A treatment bed's pedestal is closed at each end by a removable panel; 200 are needed a year. Measured from the panel's centreline and the floor, it lies on two flat sheet flanges whose inner edges are 140 mm to each side and which stay flat out to 204 mm. They have pilot holes for 4.2 mm tapping screws at 155 mm to each side, 180 and 400 mm up. The frame below ends at 100 mm, and a cover above starts at 530 mm. Behind one end stands a fan-cooled radiator, 150 wide and 122 high, centred 163 mm up; electrics lie behind both ends from 270 to about 400 mm. Air must pass, fingers must not. The panel needs an earth connection near 110 mm to one side, 160 mm up, and is wiped with disinfectant.

Nothing loads this panel but a knock, so it is a flat sheet of 1.2 mm steel, laser-cut and painted. It measures 340 × 426 mm, from 102 to 528 mm above the floor, which leaves 2 mm to the cover above. It overlaps each flange by 30 mm, and the screws sit in the middle of that overlap.

Two rows of 13 upright slots let air through. The lower row is 110 mm long and faces the radiator; the upper is 80 mm long and faces the electrics. Each slot is 5 mm wide, too narrow for a finger, with 7 mm of metal between. The lower row opens about 7,100 mm². A 4 mm hole beside the slots takes a pressed-in earth stud, whose seat is masked before painting. The slots stand in the middle of the panel, so the same part fits both ends.

The part in build123d (millimetres):

```python
"""End panel, the same at both ends. x runs across from the pedestal's centreline, y is the height over the floor, and z points out of the pedestal."""

from build123d import *

STUD_HOLE = 4
BASE_TOP = 100
PANEL_T = 1.2
PANEL_Z = BASE_TOP + 2
END_TOP = 528
STUD_Y = 110
STUD_Z = 160
END_Y = 170
END_SCREW_Y = 155
PANEL_SCREWS_Z = (180, 400)
VENT_ROWS, VENT_W, VENT_PITCH, VENT_COUNT = [(175, 110), (320, 80)], 5, 12, 13  # height and length, at the radiator and at the electrics
HIGH = (Align.CENTER, Align.CENTER, Align.MAX)


def on_top(points, z):
    return [Pos(x, y, z) for x, y in points]


def holes(places, d, depth, above=0.0):
    """Flat-bottomed or through holes, down each place's z."""
    with Locations(*[p * Pos(0, 0, above) for p in places]):
        Cylinder(d / 2, depth + above, align=HIGH, mode=Mode.SUBTRACT)


with BuildPart() as panel:
    with BuildSketch():
        with Locations((0, (PANEL_Z + END_TOP) / 2)):
            RectangleRounded(2 * END_Y, END_TOP - PANEL_Z, 3)
        for z, length in VENT_ROWS:
            with Locations((0, z)), GridLocations(VENT_PITCH, 1, VENT_COUNT, 1):
                SlotOverall(length, VENT_W, rotation=90, mode=Mode.SUBTRACT)
    extrude(amount=PANEL_T)
    holes(on_top([(s * END_SCREW_Y, z) for z in PANEL_SCREWS_Z for s in (-1, 1)], PANEL_T), 4.8, PANEL_T)
    holes([Pos(STUD_Y, STUD_Z, PANEL_T)], STUD_HOLE, PANEL_T)

result = panel.part
```
